A hen house wall needs a horizontal member along the bottom of the hens' doorway and the same piece again along its top, so 6,000 are needed a year. It fits between two upright stiles, 16 mm thick and 744 mm apart, whose facing edges have a groove 8 mm wide and 8 mm deep. Wall boards 7.8 mm thick end against it from above and below, and so does a door post with a 7.8 mm tenon, 7.5 mm long. Across the 240 mm doorway no board meets the sill from above, and a glued strip, 8 mm high and 7.8 mm thick, fills its upper groove. Outside, it holds a door runner, fixed from indoors by 3.5 mm countersunk screws at -113, 117 and 347 mm from the middle of the 744 mm opening, on a line 14 mm from the doorway's edge. A 2.5 kg hen may stand at mid-span. It lives outdoors.

Boards meet this rail on both edges, so I groove both edges, 8 x 8 mm, right through. In the doorway the glued strip closes the sill's groove, which would otherwise hold water and droppings. The section is 28 x 16 mm spruce, flush with the stiles. That leaves a 12 mm web between the grooves, and the screw line runs down its middle, where a 3.8 mm hole still has 4.1 mm of wood on each side.

The ends become stub tenons 7.8 mm thick and 7.5 mm long. They enter the stiles' own grooves, so no mortise is cut, and the 0.5 mm left at the bottom lets the shoulders close first. The rail is 759 mm long overall.

A 25 N hen at mid-span gives 25 × 744 / 4 = 4,650 N·mm. On the grooved section's 1,130 mm³ that is about 4 MPa, even with no help from the boards.

The strip is moulded, sawn, tenoned on the router and drilled in a jig. The same drilling serves at the sill and at the head.

The part in FreeCAD (millimetres):

```python
"""Doorway rail. Sill and head of the hen doorway.

Drawn lying on its indoor face, with x = 0 at the middle of the opening; in the wall, y points up and z outdoors.
"""

import FreeCAD as App
import Part
from FreeCAD import Vector

FRAME = 28
THICK = 16
GROOVE, TENON = 8, 7.5  # grooves are as deep as they are wide
FIT = 0.2
BOARD = GROOVE - FIT
LENGTH = 800
OPENING = LENGTH - 2 * FRAME
HEN_W = 240
HEN_LAP = 12
HEN_TRAVEL = 258
HEN_DOOR_W = HEN_W + 3 * HEN_LAP
HEN_DOOR_X = OPENING / 2 + HEN_LAP - HEN_DOOR_W / 2
RUNNER_X = HEN_DOOR_X - HEN_TRAVEL / 2
RUNNER_SCREWS = (-230, 0, 230)
BIG = 3.5
CLEAR = {BIG: 3.8}


def tenoned(span):
    """A rail grooved in both edges, with a tenon at each end."""
    length = span + 2 * TENON
    grooves = [
        Part.makeBox(length, GROOVE, GROOVE, Vector(-length / 2, y, -GROOVE / 2))
        for y in (0, FRAME - GROOVE)
    ]
    shoulders = [
        Part.makeBox(TENON, FRAME, (THICK - BOARD) / 2, Vector(x, 0, z))
        for x in (-length / 2, span / 2)
        for z in (-THICK / 2, BOARD / 2)
    ]
    blank = Part.makeBox(length, FRAME, THICK, Vector(-length / 2, 0, -THICK / 2))
    return blank.cut(grooves + shoulders)


rail = tenoned(OPENING)

screws = []
for x in RUNNER_SCREWS:
    underside = Vector(RUNNER_X + x, FRAME / 2, -THICK / 2)
    screws.append(Part.makeCylinder(CLEAR[BIG] / 2, THICK, underside))
    screws.append(Part.makeCone(BIG, 0, BIG, underside))

result = rail.cut(screws).removeSplitter()
Part.show(result)
```
